- Cross member at the foot of a small robot's welded chassis. It joins the two side plates and carries the battery box.
- Side plates: 6 mm steel, inner faces 188 mm apart. The part is welded between them.
- Box: its flat underside rests on the part and is held by two M6 screws from below, 78 mm either side of the middle.
- Two 6 mm steel skids are welded to it, centred 50 mm either side of the middle. Their soles lie 18 mm below the box, and part and screw heads must stay above them.
- Worst load: the loaded robot grounds on one skid with 3,000 N. Each skid crosses two of these parts, and a bump passes beneath one after the other, so one part takes all 3,000 N upwards at 50 mm from the middle.
- Dusty, sometimes damp floors; the chassis is coated after welding.
- 200 a year.

This is a short beam with 3,000 N at 50 mm from its middle. Taken as simply supported over 188 mm, it sees 3,000 × 44 × 144 / 188 = 101 N m. Flat bar of 20 × 10 has a section modulus of 333 mm³, so the stress is about 303 MPa. That is 29% above S235's yield of 235, so at this size a part of S235 would yield. It is therefore made of S355, whose yield of 355 is 17% above the stress. Welded ends only help.

The 10 mm depth leaves 8 mm above the skids' soles for the screw heads. The 20 mm width gives the box a flat seat and leaves 6.5 mm beside each hole.

Flat bar already has the right section, so the part is sawn to 188 mm. The two 7 mm holes are drilled after the chassis is welded, so that weld shrinkage does not move them, and they leave an M6 screw 1 mm of play. S355 welds readily to the side plates and skids.

The model, in FreeCAD:

```python
"""Tie, of S355 flat bar: at this size S235 would yield when one skid grounds."""

import FreeCAD as App
import Part
from FreeCAD import Vector

BOX_X = 92
BOX_SCREW_X = 78
SIDE_X = BOX_X + 2
TIE_W = 20
TIE_T = 10

TIE_HOLES = [(-BOX_SCREW_X, 0), (BOX_SCREW_X, 0)]

tie = Part.makeBox(2 * SIDE_X, TIE_W, TIE_T, Vector(-SIDE_X, -TIE_W / 2, -TIE_T / 2))
for x, y in TIE_HOLES:
    tie = tie.cut(Part.makeCylinder(7 / 2, TIE_T, Vector(x, y, -TIE_T / 2)))

result = tie
Part.show(result)
```
